This upright carries the levers, fixed grips, control knob and console of an exercise machine. It leans back 7°. Heights are along it from the cross axle, a 20 mm bar through its sides, which runs in bushes in two 38 mm collars welded to them. Below, it slides over a 40 mm square post that reaches up to −345, held by M8 screws from both sides at −432 and −380; a cover's peg enters each side at −407, 11 mm behind centre. The rear face takes a bottle holder (ST4.2 screws at −100 and −150) and, at +156, a knob housing, whose two long screws come through from the front 29 mm above and below and whose cable drum reaches inside. Grip bars 32 mm in diameter meet the sides at +312 and pass wires in. The console's plate lies on the top, at +376, tilted 28.5°. One lever pushes up with 700 N, 204 mm to the side, and pushes fore or aft with 250 N. 20,000 a year.

Cables have to run inside and the post has to fit, so I use a square tube, 45 × 45 × 2, which is 41 mm clear. Just above the post the lever's push makes 143 N m sideways. As the mast leans, the upward push adds 700 N × sin 7° = 85 N to a forward one, which makes 335 N × 345 mm = 116 N m fore and aft. Over 4,500 mm³ that is about 58 MPa at a corner, low for S235.

The tube is sawn 821 mm long on its axis, the top mitred 28.5° so that the console's plate welds on flat. All the rest is holes: 20.5 mm for the axle, 9 mm for the M8 screws, 12 mm for grommets where the grip wires enter, and 3.3 mm pilots in which the holder's screws cut their own thread.

The largest, 34 mm, lets the cable drum in and takes most of the rear wall. It sits above the axle, where the lever loads don't pass. A pull on the grips does: 500 N, say, makes 80 N m at the opening, where about 2,200 mm³ is left, so 36 MPa. Just above the post the same pull makes 329 N m, or 73 MPa. Both are low too.

CAD program (OpenSCAD, mm):

```openscad
// Mast.

$fn = 96;

MAST = [45, 45, 2, 4];  // width, depth, wall, corner radius
MAST_FOOT = -445;
MAST_TOP = 376;
FACE = MAST[0] / 2;
MAST_SCREWS = [-432, -380];
COVER_PEG = [11, -407];
AXLE_D = 20;
GROMMET_HOLE = 12;
BAR_H = 312;
HOLDER_SCREWS = [-100, -150];
KNOB_H = 156;
HOUSING_SCREW = 29;
CONSOLE_TILT = 28.5;

module rounded_rect(w, h, r) {
    offset(r = r) square([w - 2 * r, h - 2 * r], center = true);
}

// Square tube
module tube() {
    w = MAST[0];
    h = MAST[1];
    wall = MAST[2];
    r = MAST[3];
    length = MAST_TOP + 30 - MAST_FOOT;

    translate([0, 0, MAST_FOOT])
        linear_extrude(length)
            difference() {
                rounded_rect(w, h, r);
                rounded_rect(w - 2 * wall, h - 2 * wall, r - wall);
            }
}

// Sloping top for the console
module above() {
    translate([0, 0, MAST_TOP])
        rotate([0, CONSOLE_TILT, 0])
            linear_extrude(60)
                square(4 * FACE, center = true);
}

// Holes through the mast along Y
module cross_holes() {
    rotate([90, 0, 0])
        linear_extrude(2 * (FACE + 1), center = true) {
            circle(d = AXLE_D + 0.5);
            translate([0, BAR_H]) circle(d = GROMMET_HOLE);
            translate(COVER_PEG) circle(d = 8.5);
            for (z = MAST_SCREWS)
                translate([0, z]) circle(d = 9);
        }
}

// Housing screws, through the mast along X
module housing_holes() {
    for (z = [KNOB_H - HOUSING_SCREW, KNOB_H + HOUSING_SCREW])
        translate([0, 0, z])
            rotate([0, -90, 0])
                cylinder(d = 4.5, h = 2 * (FACE + 1), center = true);
}

// Holder screws and knob opening, through the +X wall only
module wall_holes() {
    translate([FACE + 1, 0, 0])
        rotate([0, -90, 0])
            linear_extrude(7) {
                for (z = HOLDER_SCREWS)
                    translate([z, 0]) circle(d = 3.3);
                translate([KNOB_H - 4.5, 1.5]) circle(d = 34);
            }
}

difference() {
    tube();
    above();
    cross_holes();
    housing_holes();
    wall_holes();
}
```
